Five undriven pulleys guide the 350 mm wide, 2 mm thick belt of a conveyor, and one design has to serve every place, which makes 1,000 a year. Each turns on two sealed 6204 bearings (47 mm outside, 20 mm bore, 14 mm wide) whose outer faces are 352 mm apart on a fixed spindle 25 mm thick between them, in a space 356 mm wide between fixed plates. The belt leaves a flat bed 38 mm above the pulley's axis and must run on without a step; it should centre itself, runs at about 14 m/min, and can load a pulley with 2.9 kN if the drive stalls.

The bed's height fixes the diameter at 76. A face of 352 carries the whole belt and leaves 2 to the plates at each end.

To centre the belt, the pulley is crowned: the middle 176 is straight, and the last 88 at each end tapers until the diameter is 0.6 smaller. Straight tapers are simple to turn.

It is turned from thick 6061-T6 tube, which saves boring out a solid bar. The 40 bore clears the 25 spindle and leaves a 3.5 shoulder behind each 47 bearing. The bearings sit flush with the ends.

The outer rings turn with the pulley under a load that stands still, so a loose ring would creep in its seat. The seats are therefore 46.98, a light press fit, and the inner rings can slide on the spindle.

The model, in CadQuery:

```python
"""Idler."""

import cadquery as cq

FACE = 352
IDLER_D = 76
IDLER_BORE = 40
BEARING_D = 47
BEARING_W = 14
IDLER_SEAT = BEARING_D - 0.02
SHOULDER = FACE / 2 - BEARING_W
BREAK = 0.5
CROWN = 0.6
TAPER = FACE / 4


def turned(*points):
    """A piece of this half section (radius, z)."""
    return cq.Workplane("XZ").polyline(points).close().revolve(360, (0, 0, 0), (0, 1, 0))


def mirrored(half):
    return half + [(r, -z) for r, z in reversed(half)]


def crowned(r, crown):
    """A pulley's face, from one end to the start of its straight middle."""
    rim, end = r - crown / 2, FACE / 2
    return [(rim - BREAK, end), (rim, end - BREAK), (r, end - TAPER)]


r, seat, end = IDLER_D / 2, IDLER_SEAT / 2, FACE / 2

result = turned(*mirrored([(IDLER_BORE / 2, SHOULDER), (seat, SHOULDER), (seat, end - BREAK), (seat + BREAK, end), *crowned(r, CROWN)]))
```
